- Purpose: a level partition in a wall cabinet, under two exhaust fans. It should send about two thirds of their air through a heat sink's pins, and the rest past a control board.
- Datum: midway between the fan axes; x right, y toward the wall.
- Cover, inside: sides at x = ±131.5, front at y = -79.5, front corners R11. Between x = ±80 the front steps back to y = -70.5, with 45° slopes out to ±89. At the rear, 45° chamfers run from y = 51.6 to the back sheet at y = 67.5.
- Heat sink: the partition rests on its upper end. The base is 210 wide, from y = 7.5 to 17.5, with M4 threads at x = ±63, y = 12.5. Behind it, 24 rows of pins, 2.5 thick on average, reach y = 62.5. It may reach some 90 °C by estimate.
- Control board: upright at y = -43.5, carrying mains, its edge 3.5 below the partition. Plugs and leads come up within x = ±40, y = -55 to -30.
- Fans: 11 above the sink's end.
- Goes in from above after the cover, and comes out for service.
- 3,000 a year.

This is a flat sheet that only steers air, so I cut it from 1.5 polycarbonate on a steel-rule die. It lies 3.5 above a board with mains on it, so it must insulate and resist fire: hence the V0 grade. Polycarbonate also stays stiff at the sink's 90 °C.

- **Outline:** it follows the cover and back sheet at a gap of 1.5, so it drops in from above without scraping. The front corners are R9.5, concentric with the cover's.
- **Rear notch:** 210 wide, from the back of the sink's base at y = 17.5. It leaves all the pins open.
- **Window:** 88 x 28 over the control board. It passes the plugs and leads, and the air that cools the board.
- **Share of air:** between the pins lie 210 x 45 - 24 x 2.5 x 45 = 6,750 mm², and behind them 210 x 5 = 1,050. The window has 2,460 and the edge gap some 900. By area, 60% passes between the pins and 9% behind them; the true share is to be tested.
- **Fixing:** two 4.5 holes for M4 screws into the sink's base.

The model, in build123d:

```python
"""Air guide."""

from build123d import *

CLEAR_M4 = 4.5
SIDE_X = 132.5
FRONT_Y = -80.5
COVER_T = 1
CORNER_R = 12
RECESS_X = 79.5
RECESS_DEPTH = 9  # its sides slope at 45 degrees
RECESS_Y = FRONT_Y + RECESS_DEPTH
CHAMFER_Y = 52
CHAMFER = 16.5
BACK_Y = 67.5  # inside face
SINK_Y = 7.5
SINK_BASE = 10
FINS = 24
FIN_PITCH = 9
FIN_ROOT = 3
SINK_W = (FINS - 1) * FIN_PITCH + FIN_ROOT
GUIDE_T, GUIDE_GAP, GUIDE_R, GUIDE_SCREW_X = 1.5, 1.5, 3, 63
GUIDE_WINDOW = (88, 28)  # over the control board: it passes the plugs and leads, and the air that cools the board
STANDOFF_L = 50
CONTROL_Y = SINK_Y - STANDOFF_L


def both_sides(half):
    """A line of points on the right, preceded by its mirror image."""
    return [(-x, y) for x, y in reversed(half)] + list(half)


def shifted(points, by):
    """The line through the points, moved to its left."""
    ways = [(Vector(b) - Vector(a)).normalized() for a, b in zip(points, points[1:])]
    lefts = [Vector(-w.Y, w.X) for w in (ways[0], *ways, ways[-1])]
    moved = [Vector(p) + (a + b) * (by / (1 + a.dot(b))) for p, a, b in zip(points, lefts, lefts[1:])]
    return [(p.X, p.Y) for p in moved]


COVER_LINE = both_sides([(RECESS_X, RECESS_Y), (RECESS_X + RECESS_DEPTH, FRONT_Y), (SIDE_X, FRONT_Y), (SIDE_X, CHAMFER_Y), (SIDE_X - CHAMFER, CHAMFER_Y + CHAMFER)])


def guide_outline():
    """Corners of the air guide, each with its radius: it follows the cover and the back sheet, and leaves the sink's pins open."""
    rim = shifted(COVER_LINE, COVER_T + GUIDE_GAP)
    rear, front = BACK_Y - GUIDE_GAP, min(rim, key=lambda p: p[1] - p[0])
    half = [*rim[len(rim) // 2:-1], (sum(rim[-1]) - rear, rear), (SINK_W / 2, rear), (SINK_W / 2, SINK_Y + SINK_BASE)]
    return [(x, y, CORNER_R - COVER_T - GUIDE_GAP if (abs(x), y) == front else GUIDE_R) for x, y in both_sides(half)]


with BuildPart() as guide:
    with BuildSketch() as plan:
        Polygon(*[(x, y) for x, y, _ in guide_outline()], align=None)
        for x, y, radius in guide_outline():
            fillet(plan.vertices().sort_by_distance((x, y, 0))[0], radius)
        with Locations((0, CONTROL_Y)):
            RectangleRounded(*GUIDE_WINDOW, GUIDE_R, mode=Mode.SUBTRACT)
        with Locations((0, SINK_Y + SINK_BASE / 2)), GridLocations(2 * GUIDE_SCREW_X, 0, 2, 1):
            Circle(CLEAR_M4 / 2, mode=Mode.SUBTRACT)
    extrude(amount=GUIDE_T)

result = guide.part
```
